- **Job:** gives the sponge seal above and below a vending machine's doors a flat face to stick to.
- **Datum:** cabinet's front left corner on the floor; x right, y back, z up.
- **Side panels:** their front lips end at x = 26 and x = 974 mm, with the front face at y = 36. The seal's face must be level with them.
- **Frame rails behind:** front faces at y = 37.2; lower rail z = 90 to 120, upper rail z = 1763.8 to 1793.8.
- **Seals:** 16 mm high, at z = 68 to 84 and z = 1779 to 1795.
- **Partition:** its front lip lies in the same plane and ends at z = 1763.8, below the upper seal.
- **Load:** only the squeeze of the sponge, 3 mm.
- **Surroundings:** indoors, wiped with wet cloths.
- **Number:** 400 a year, two per machine.

The rails stand 1.2 mm behind the side panels' lips, so a flat strip of 1.2 mm DC01 fills that step exactly. It is 946 mm long and welds to the rail's face. From lip to lip there are 974 − 26 = 948 mm, so it has a gap of 1 mm at each end. A strip of the full 948 mm would have no play, and the folded, welded sides can easily stand a millimetre too close, so that it would not lie flat on the rail.

The height has to suit both places if one piece is to serve twice. At the top, the partition's lip leaves 1795 − 1763.8 = 31.2 mm. At the bottom, the seal lies wholly below the rail, so the strip must hang down 22 mm from it and still overlap enough to weld. At 31 mm high it clears the partition by 0.2 mm above and laps the lower rail by 9 mm below.

A plain rectangle needs only the laser: no fold, no holes, no left or right. Powder coating after welding protects it.

The model, in CadQuery:

```python
"""Frame strip. It brings the frame's front level with the sides' lips, for the seal above or below the doors.

Drawn as the upper strip: x is from the middle of the cabinet's width, y from its front and z from the doors' mid-height, 931.5 above the floor.
The lower strip is the same piece, turned half round about y.
"""

import cadquery as cq

WIDTH = 1000
SKIN = 1.2
FRONT_Y = 36
FRONT_LIP = 26
SEAL_W = 16
SEAL_Z = 847.5
FRAME_STRIP_H = 31
END_GAP = 1  # to each side's lip, as the welded sides may stand too close

edge = SEAL_Z + SEAL_W
result = (
    cq.Workplane("XY")
    .box(WIDTH - 2 * (FRONT_LIP + END_GAP), SKIN, FRAME_STRIP_H, centered=(True, False, False))
    .translate((0, FRONT_Y, edge - FRAME_STRIP_H))
)
```
